Under a drone's spray tank is a threaded neck. The part wanted closes it and connects the pump's suction hose. Origin: the part's own sealing face, z away from the tank.

- Neck: outside thread 40 x 3, bore 24 mm, 18 mm long up to the tank. The last 5 mm before the tank are a plain band, 40 mm across.
- Between neck and part lies a rubber gasket, 39.6 mm across and 2 mm thick, squeezed to 1.6 mm. It also holds a strainer.
- Hose fitting: an elbow with a G1/4 outside thread, 7 mm long, and a hexagon 16 mm across its flats, 18.5 mm across its corners.
- The pressure is only the liquid's head, about 0.02 bar.
- The user takes the part off by hand to clean the strainer, often with wet gloves.
- The maker has no unscrewing moulds.
- Farm chemicals. 2,000 a year.

With hardly any pressure, chemicals and handling decide. PP stands most sprays and moulds well. Since no unscrewing mould is available, the cap is moulded with plain, undersized bores, and both threads are cut afterwards.

The skirt reaches 14 mm past the sealing face. With the gasket in place it covers 12.4 mm of the neck and stays 5.6 mm clear of the tank, which is 0.6 mm short of the neck's plain band, so the gasket always tightens first. The wall outside the thread is 2.8 mm. Ten ribs round the skirt give wet gloves a hold.

Next to the sealing face the thread ends in a relief, 40.4 mm across. It gives the thread tool its run-out and holds the gasket centred when the cap is off.

The top is 3 mm thick, too thin for the fitting's 7 mm thread. A boss adds 6 mm and leaves at least 3 mm of plastic round the port. It is wider than the fitting's hexagon, which seats on it.

The part in CadQuery (millimetres):

```python
"""Outlet cap."""

import math
import cadquery as cq

DRAFT = 1
FINE_DRAFT = 0.6
SUMP_D = 40
SUMP_PITCH = 3
CAP_WALL = 2.8
CAP_T = 3
CAP_GRIPS = 20
OUTLET_THREAD = (13.16, 1.337)
OUTLET_BOSS = 6
OUTLET_H = 17
RELIEF_GAP = 0.3


def tan(degrees):
    return math.tan(math.radians(degrees))


def rod(start, end, d, draft):
    """A round bar between two points; with draft it narrows toward the second."""
    way = cq.Vector(end) - cq.Vector(start)
    return cq.Solid.makeCone(d / 2, d / 2 - way.Length * tan(draft), way.Length, cq.Vector(start), way)


def minor_diameter(d, pitch):
    """The bore from which an inside thread is cut."""
    return round(d - 1.0825 * pitch, 1)


def cap_moulding(thread, pitch, high, grips, port, boss):
    """Mouth down, the sealing face on z = 0; the bore and the port are cored small."""
    r, core, mouth = thread / 2 + CAP_WALL, minor_diameter(thread, pitch) / 2 - 0.1, CAP_T - high
    cap = (
        cq.Workplane("XZ")
        .polyline([(0, 0), (core + mouth * tan(FINE_DRAFT), 0), (core, mouth), (r, mouth), (r - high * tan(DRAFT), CAP_T), (0, CAP_T)])
        .close()
        .revolve(360, (0, 0, 0), (0, 1, 0))
        .faces(">Z").edges().fillet(2.5)
    )
    grip = rod((0, 0, mouth), (0, 0, 0), 4, DRAFT)
    ribs = cq.Workplane("XY").polarArray(r + 0.3, 0, 360, grips).eachpoint(lambda loc: grip.moved(loc))
    return (
        cap.union(ribs)
        .union(cq.Workplane(obj=rod((0, 0, CAP_T), (0, 0, CAP_T + boss), port + 7, 3)))
        .cut(cq.Workplane(obj=rod((0, 0, 0), (0, 0, CAP_T + boss), port - 2.2, DRAFT)))
    )


def outlet_cap_moulding():
    return cap_moulding(SUMP_D, SUMP_PITCH, OUTLET_H, CAP_GRIPS // 2, OUTLET_THREAD[0], OUTLET_BOSS)


moulding = outlet_cap_moulding()
thread = SUMP_D
pitch = SUMP_PITCH
high = OUTLET_H
port = OUTLET_THREAD[0]

r, relief, mouth = thread / 2, 1.5 * pitch, CAP_T - high
bore = (
    cq.Workplane("XZ")
    .polyline([(0, -RELIEF_GAP), (r + 0.2, -RELIEF_GAP), (r + 0.2, -relief), (r, -relief), (r, mouth + 0.2), (r + 0.2, mouth), (0, mouth)])
    .close()
    .revolve(360, (0, 0, 0), (0, 1, 0))
)

result = moulding.cut(bore).cut(cq.Workplane("XY").circle(port / 2).extrude(10, both=True))
```
